This shell surrounds a delivery robot's goods compartment and carries its head. Heights are from the floor; y points away from the door.

It stands at 613 mm on a lower shell of radius 210.5, which offers a tongue 4.7 high at radius 208.85. Its top is a plane at 874 on the axis, rising 14 degrees away from the door. The head's four 11 mm bosses, threaded M4 from below, land at radius 187, at -22, 60, 120 and 202 degrees from x. Beside the door the head reaches lower, and needs the shell cut down to a curve from 143 mm off centre at 792 to 190 at 858.

The door, radius 197, needs an opening 270 wide at the sill and 290 at 760. Opposite it come an emergency stop (22.3 hole, 870 up), two 19 mm switches 15 degrees to each side, and a camera view 118 x 34 at 803. M3 screws hold the flanks at 650 and 725.

It takes a 50 N push at 850. Visible, wiped daily, 2,000 a year.

One moulding has to locate the head, door, switches and camera, so it is injection moulded in ABS and painted. The wall is 3.4 mm and narrows upward by 0.55 degrees, which lets the core leave downward.

The slanted top turns inward as a flange. It stiffens the rim against the push and carries four level lugs on which the head's bosses stand, with the slope cut away 12.5 mm wide round each. Screws pass up through 5.5 mm holes. Neither cut nor hole locates the head closely: an M4 screw has 0.75 mm of play all round, so the head is centred on the rim before the screws are tightened. Toward the door the flange opens to a radius of about 199, leaving about 2 mm for the door to rise.

A bevel leads into the door opening. At the foot, a half lap fits over the lower shell's tongue with 0.3 mm of play.

Slides form the camera opening and a flat 31 mm seat for the stop button. The two switch holes and the four countersunk flank holes point other ways, so they are drilled in a jig.

The model, in CadQuery:

```python
"""Upper body."""

import math
import cadquery as cq

WALL = 3
BODY_WALL = 3.4
LAP = 5  # height of the half laps between shells
LAP_PLAY = 0.15
RING_TOP_R = 239.5
BODY_Z = 241
SILL_Z = 613
FLARE = [(RING_TOP_R, BODY_Z), (231.5, 279), (220.5, 346), (214.5, 413), (212, 490)]
FLARE_END_Z = 560
WAIST_R = 210.5
BODY_DRAFT = 0.55  # the waist keeps narrowing above the sill
RIM_Z, RIM_TILT, RIM_ROUND = 874, 14, 4
FLANGE_R, FLANGE_END_Y = 192, -100
OPENING = [(0, 401), (40, 411), (75, 441), (103, 486), (123, 549), (135, 613), (142, 690), (145, 760), (146, 810), (147, 880)]
BEVEL = [(0, 341), (52, 354), (93, 396), (122, 460), (140, 540), (149, 613), (155, 690), (158, 760), (159, 810), (160, 880)]
SHOULDER = [(143, 792), (150, 815), (159, 831), (172, 845), (190, 858)]
LAND_R, LAND_EDGE = 201, 1.5  # back of the bevel at the sill, and the thickness of its edge
SIDE_SCREW_Z, SIDE_SINK = (585, 650, 725), 6.92  # the screws at 585 are in the lower shell
STOP_Z, STOP_HOLE, STOP_COLLAR = 870, 22.3, 31  # the stop button's cut-out is to IEC 60947-5-1
SWITCH_ANGLES = (15, -15)
SWITCH_HOLE = 19.5
EYE_Z = 803
EYE = (118, 34)
DOOR_R = 197
BOSS_D = 11
CAP_FOOT_Z = 800
CAP_SCREW_R, CAP_SCREW_ANGLES = 187, (-22, 60, 120, 202)
CLEAR = {3: 3.4, 4: 4.5, 5: 5.5, 6: 6.6}  # ISO 273 medium


def tan(angle):
    return math.tan(math.radians(angle))


def polar(r, angle):
    return r * math.cos(math.radians(angle)), r * math.sin(math.radians(angle))


def both_sides(half):
    """A row of points from the centre line outward, with its mirror image before it."""
    return [(-p[0], *p[1:]) for p in half[:0:-1]] + list(half)


def turned(*points):
    """A solid about Z from its section in (radius, height)."""
    return cq.Workplane("XZ").polyline(points).close().revolve(360, (0, 0, 0), (0, 1, 0))


def waist(z, at_sill=WAIST_R):
    return at_sill - (z - SILL_Z) * tan(BODY_DRAFT)


def flare():
    points = [cq.Vector(r, 0, z) for r, z in FLARE + [(waist(FLARE_END_Z), FLARE_END_Z)]]
    tangents = [cq.Vector(-0.22, 0, 1).normalized(), cq.Vector(-tan(BODY_DRAFT), 0, 1).normalized()]
    return cq.Edge.makeSpline(points, tangents=tangents)


def radius_at(z):
    """Outer radius of the body."""
    if z >= FLARE_END_Z:
        return waist(z)
    curve, low, high = flare(), 0, 1
    for _ in range(24):
        middle = (low + high) / 2
        low, high = (middle, high) if curve.positionAt(middle).z < z else (low, middle)
    return curve.positionAt(low).x


def above_rim(drop=0):
    """All that lies above the slanted rim."""
    rim = cq.Plane(origin=(0, 0, RIM_Z), xDir=(1, 0, 0), normal=(0, -tan(RIM_TILT), 1))
    return cq.Workplane(rim).workplane(offset=-drop).rect(600, 600).extrude(200)


def outward(angle, r, z, lean=0):
    """A plane on the far side whose normal points out of the shell, turned by angle from +Y."""
    x, y = polar(1, 90 + angle)
    return cq.Plane(origin=(r * x, r * y, z), xDir=(-y, x, 0), normal=(x, y, tan(lean)))


def tongue(r, z, lean, play=0):
    """What lies inside a half lap that rises from a wall of outer radius r."""
    middle = r - WALL / 2 + play
    return turned((0, z - 1), (middle + tan(lean), z - 1), (middle - (LAP + 2 * play) * tan(lean), z + LAP + 2 * play), (0, z + LAP + 2 * play))


def barrel(inset=0):
    """The body from the end of the flare up to its slanted rim."""
    low, high = FLARE_END_Z, RIM_Z + 100
    body = (
        turned((0, low), (waist(low) - inset, low), (waist(high) - inset, high), (0, high))
        .rotate((0, 0, 0), (0, 0, 1), 90)
        .cut(above_rim(inset))
    )
    if not inset:
        body = body.faces(">Z").edges().fillet(RIM_ROUND)
    return body


def land():
    """A cone behind the bevel, inside which the shell is hollow to clear the door."""
    low, high = BEVEL[0][1] - 30, RIM_Z + 100
    return turned((0, low), (waist(low, LAND_R), low), (waist(high, LAND_R), high), (0, high)).rotate((0, 0, 0), (0, 0, 1), 90)


def bevel_cut(inset=0):
    """All that lies before the bevel round the door opening."""
    def on(x, z, r):
        return cq.Vector(x, -math.sqrt(r * r - x * x) + inset, z)
    outer = [on(x, z, radius_at(z)) for x, z in both_sides(BEVEL)]
    inner = [on(x, z, waist(z, LAND_R) + LAND_EDGE) for x, z in both_sides(OPENING)]
    steps = [0]
    for a, b in zip(outer, outer[1:]):
        steps.append(steps[-1] + (b - a).Length)
    rails = [cq.Edge.makeSpline([a + (b - a) * t for a, b in zip(outer, inner)], parameters=steps) for t in (-0.4, 1.25)]
    return cq.Solid.extrudeLinear(cq.Face.makeRuledSurface(*rails), cq.Vector(0, -120, 0))


def from_front():
    """A workplane for outlines, as seen from the door side, drawn through the shell."""
    return cq.Workplane("XZ", origin=(0, FLANGE_END_Y, 0))


def opening_cut(grow=0):
    curve = cq.Edge.makeSpline([cq.Vector(x, z, 0) for x, z in both_sides(OPENING)])
    points = [curve.positionAt(k / 40) + curve.tangentAt(k / 40).cross(cq.Vector(0, 0, grow)) for k in range(41)]
    return from_front().spline(points).close().extrude(200)


def shoulder_cut():
    return (
        from_front()
        .moveTo(0, SHOULDER[0][1])
        .lineTo(*SHOULDER[0])
        .spline(SHOULDER[1:], includeCurrent=True)
        .lineTo(0, SHOULDER[-1][1])
        .mirrorY()
        .extrude(200)
    )


def body_room(wall=BODY_WALL):
    return (
        barrel(wall)
        .cut(bevel_cut(wall))
        .cut(opening_cut(-1))
        .union(land().cut(above_rim(wall)))
    )


def body_shell():
    return barrel().cut(bevel_cut()).cut(opening_cut()).cut(body_room())


def sill_lap(play):
    """What belongs to the lower body at the sill seam: all below it, and a tongue behind the bevels."""
    end = cq.Plane(origin=(0, FLANGE_END_Y - 20 - 3 * play, SILL_Z), xDir=(1, 0, 0), normal=(0, 1, -0.2))
    return (
        tongue(WAIST_R, SILL_Z, 1, play)
        .cut(cq.Workplane(end).rect(600, 600).extrude(-200))
        .union(cq.Workplane("XY").box(600, 600, SILL_Z, centered=(True, True, False)))
    )


def side_screw_seats(heights):
    return [outward(90 * s, waist(z), z, BODY_DRAFT) for s in (-1, 1) for z in heights]


def countersink():
    """For ISO 10642 M3, the head 0.1 under the face."""
    r, hole = SIDE_SINK / 2, CLEAR[3] / 2
    return turned((0, 1), (r, 1), (r, 0), (hole, hole - r), (hole, -5), (0, -5))


def cap_seats():
    """Where the head's four bosses stand on the flange's lugs."""
    return [(x, y, round(RIM_Z + y * tan(RIM_TILT), 1)) for x, y in (polar(CAP_SCREW_R, a) for a in CAP_SCREW_ANGLES)]


def stop_seat(reach=5):
    plane = outward(0, waist(STOP_Z) - 0.8, STOP_Z)
    collar = cq.Workplane(plane).circle(STOP_COLLAR / 2).extrude(reach)
    return collar.union(cq.Workplane(plane).circle(STOP_HOLE / 2).extrude(-6))


def switch_seats():
    return [outward(a, waist(STOP_Z), STOP_Z, BODY_DRAFT) for a in SWITCH_ANGLES]


def eye(reach=100):
    """The camera's opening, drawn through the far side."""
    spread = 2 * reach * tan(2)
    return (
        cq.Workplane(outward(0, FLANGE_R - 5, EYE_Z))
        .slot2D(*EYE)
        .workplane(offset=reach)
        .slot2D(EYE[0] + spread, EYE[1] + spread)
        .loft()
    )


def mouth_outline(height):
    """Inside the flange; toward the door it is wider, and the flange narrower."""
    grow = height * tan(1)
    wide, narrow, step = DOOR_R + 1.5 + grow, FLANGE_R - 2 + grow, FLANGE_END_Y + 6 + grow
    x_wide, x_narrow = math.sqrt(wide**2 - step**2), math.sqrt(narrow**2 - step**2)
    return (
        cq.Workplane("XY", origin=(0, 0, CAP_FOOT_Z + height))
        .moveTo(-x_wide, step)
        .threePointArc((0, -wide), (x_wide, step))
        .lineTo(x_narrow, step)
        .threePointArc((0, narrow), (-x_narrow, step))
        .close()
        .val()
    )


mouth = cq.Solid.makeLoft([mouth_outline(0), mouth_outline(150)])

body = body_shell().cut(sill_lap(LAP_PLAY)).cut(mouth).cut(shoulder_cut())
for x, y, z in cap_seats():  # level lugs
    body = (
        body.union(cq.Solid.makeCone(11.1, 11, WALL, cq.Vector(x, y, z - WALL)))
        .cut(cq.Solid.makeCone(BOSS_D / 2 + 0.75, BOSS_D / 2 + 0.95, 5, cq.Vector(x, y, z)))
        .cut(cq.Workplane("XY", origin=(x, y, z)).circle(CLEAR[5] / 2).extrude(5, both=True))
    )
for seat in side_screw_seats(SIDE_SCREW_Z[1:]):
    body = body.cut(cq.Workplane(obj=countersink().val().moved(seat.location)))
for seat in switch_seats():
    body = body.cut(cq.Workplane(seat).circle(SWITCH_HOLE / 2).extrude(2 * WALL, both=True))
body = body.cut(stop_seat()).cut(eye())

result = body
```
